Inside a grinding machine's pedestal, hands reaching in from a low front door or the rear opening must be kept off a friction drive: a 200 mm disc on an upright motor, with a shaft above it. Heights are from the shop floor, other distances from the motor's axis: the motor's 120 mm neck spans heights 449 to 461, its body below is 158 mm wide, the 20 mm shelf that it hangs from lies on the neck and ends 130 behind, a 15 mm spring on an M6 stud hangs below the shelf, 34.5 left and 115 behind, and motor, shelf and disc come in from behind as one unit; the pedestal's inner faces lie 116 in front, 273 behind and 409 to the right, with the ceiling at 813. A second motor ends 117 to the left, an electrical enclosure, up to height 700, stands 161 behind from 185 left to 115 right, and a separate screen closes the rear opening to the right of it from height 375 up; four separate feet, welded to the guard, are bolted with M6 to the pedestal, two to the ceiling and one each to the right and rear walls; the shop is damp, and 20 guards are made a year.

Floor and left wall are one piece of 1.5 mm S235, laser-cut, bent and painted, which needs no tooling at 20 a year.

The floor lies at height 449, where the motor is narrowest. Its 130 mm slot leaves 5 mm round the neck, and runs out to the back edge because neither the 158 mm motor nor the 200 mm disc would pass a closed hole. The price is an opening of about 130 x 99 mm behind the neck, which can't be left: the shelf leaves 31 mm of it open in front of the enclosure, a hand gets to it from the rear opening below the screen, and the disc's edge is only 33 mm beyond, where ISO 13857 asks for 850 mm. So a second 1.5 mm plate closes the slot. It goes in with the motor unit, and is asked of that unit's designer: 170 mm wide and reaching from the motor's axis to 159 mm behind it, with a half-round notch of 136 mm for the neck and a 20 mm hole for the spring. It is put on the unit before the stud, and is held under the floor by four M5 screws from below. Their press nuts are pressed into the floor from above, 75 mm to either side of the axis and 60 and 145 mm behind it. The drive must not run without this plate.

The plate's notch is wider than the slot because the spring tilts shelf and motor up as the drive's rubber tyre wears. At 3 mm of wear the motor, which widens below its neck, reaches 66.5 mm behind the axis at the plate, and a 130 mm notch, with its radius of 65 mm, would stop it. The wider one stops it at about 3.9 mm, and from there the drive would slip, so the tyre has to be renewed at 3 mm. The 136 mm notch leaves 7 mm round the motor; ISO 13857 asks for 20 mm behind such a gap, and the disc is 45 mm above it.

The left wall fits between disc and second motor, 10.5 mm from one and 5 mm from the other. Above height 718 it runs back over the enclosure to the rear wall.

The floor stops 2 mm short of the enclosure; to the right of it, it runs on to the plane of the rear wall. Its gaps are 1 mm to the front and rear walls and 9 mm to the right one. A 15 mm lip turned down along the front stiffens that long edge.

The model, in CadQuery, of the guard without the closing plate:

```python
"""Drive guard. Floor and left wall round the friction drive, against hands from the door and the rear opening.

x runs right from the motor's axis, which stands at y = -126; y runs to the rear, and z up from the shop floor.
"""

import cadquery as cq

PED_FRONT = -250
PED_REAR = 155
PED_H = 825
PED_WALL = 8
PED_TOP = 12
REAR_OPENING_Z = (85, 720)
GUARD_T = 1.5
GUARD_BEND = 2 * GUARD_T
COUNTER = (0, -126, 586)  # the countershaft over the friction disc's middle
SCREEN_X = (120, 365)
DRIVE_GUARD_X, DRIVE_GUARD_Z, MOTOR_SLOT = (-112, 400), 449, 130
PRESS_NUTS, PRESS_NUT_D = [(x, y) for x in (-75, 75) for y in (60, 145)], 6.4  # M5, from the motor's axis; they hold the plate that closes the slot
PANEL = (-35, 49, 450)
ENCLOSURE_W = (-14, 106)

(left, right), floor, r = DRIVE_GUARD_X, DRIVE_GUARD_Z, GUARD_BEND
front, rear, back = PED_FRONT + PED_WALL + 1, PED_REAR - PED_WALL - 1, PANEL[1] + ENCLOSURE_W[0] - 2
flat, lip, foot, wing, ear, top = left + r + 1, front + r + 1, floor + r + 1, SCREEN_X[0] + 4, REAR_OPENING_Z[1] - 2, PED_H - PED_TOP - 5

# floor plate, with the motor's slot open to the rear, and holes for the closing plate's press nuts
slot_front = COUNTER[1] - MOTOR_SLOT / 2
slot = (
    cq.Workplane("XY", origin=(0, (slot_front + rear) / 2, floor - 1))
    .slot2D(rear - slot_front, MOTOR_SLOT, 90)
    .extrude(GUARD_T + 2)
)
nut_holes = (
    cq.Workplane("XY", origin=(0, COUNTER[1], floor - 1))
    .pushPoints(PRESS_NUTS)
    .circle(PRESS_NUT_D / 2)
    .extrude(GUARD_T + 2)
)
plate = (
    cq.Workplane("XY", origin=(0, 0, floor))
    .polyline([
        (flat, lip), (right - 12, lip), (right, lip + 12), (right, rear - 12),
        (right - 12, rear), (wing, rear), (wing, back), (flat, back),
    ])
    .close()
    .extrude(GUARD_T)
    .edges("|Z")
    .filter(lambda e: abs(e.Center().x - wing) < 1)
    .fillet(4)
    .cut(slot)
    .cut(nut_holes)
)

# bend between floor and left wall
wall_bend = (
    cq.Workplane("XZ", origin=(0, lip, 0))
    .moveTo(left, foot)
    .lineTo(left, floor + r)
    .tangentArcPoint((r, -r))
    .lineTo(flat, floor)
    .lineTo(flat, floor + GUARD_T)
    .lineTo(left + r, floor + GUARD_T)
    .tangentArcPoint((GUARD_T - r, r - GUARD_T))
    .lineTo(left + GUARD_T, foot)
    .close()
    .extrude(lip - back)
)

# left wall
wall = (
    cq.Workplane("YZ", origin=(left, 0, 0))
    .polyline([(lip, foot), (back, foot), (back, ear), (rear, ear), (rear, top), (lip, top)])
    .close()
    .extrude(GUARD_T)
    .edges("|X")
    .filter(lambda e: e.Center().z > foot + 1)
    .fillet(4)
)

# front lip, bent down
front_lip = (
    cq.Workplane("YZ", origin=(flat + 12, 0, 0))
    .moveTo(lip, floor + GUARD_T)
    .lineTo(front + r, floor + GUARD_T)
    .tangentArcPoint((-r, -r))
    .lineTo(front, floor - 15)
    .lineTo(front + GUARD_T, floor - 15)
    .lineTo(front + GUARD_T, floor + GUARD_T - r)
    .tangentArcPoint((r - GUARD_T, r - GUARD_T))
    .lineTo(lip, floor)
    .close()
    .extrude(right - 12 - (flat + 12))
)

result = plate.union(wall_bend).union(wall).union(front_lip)
```
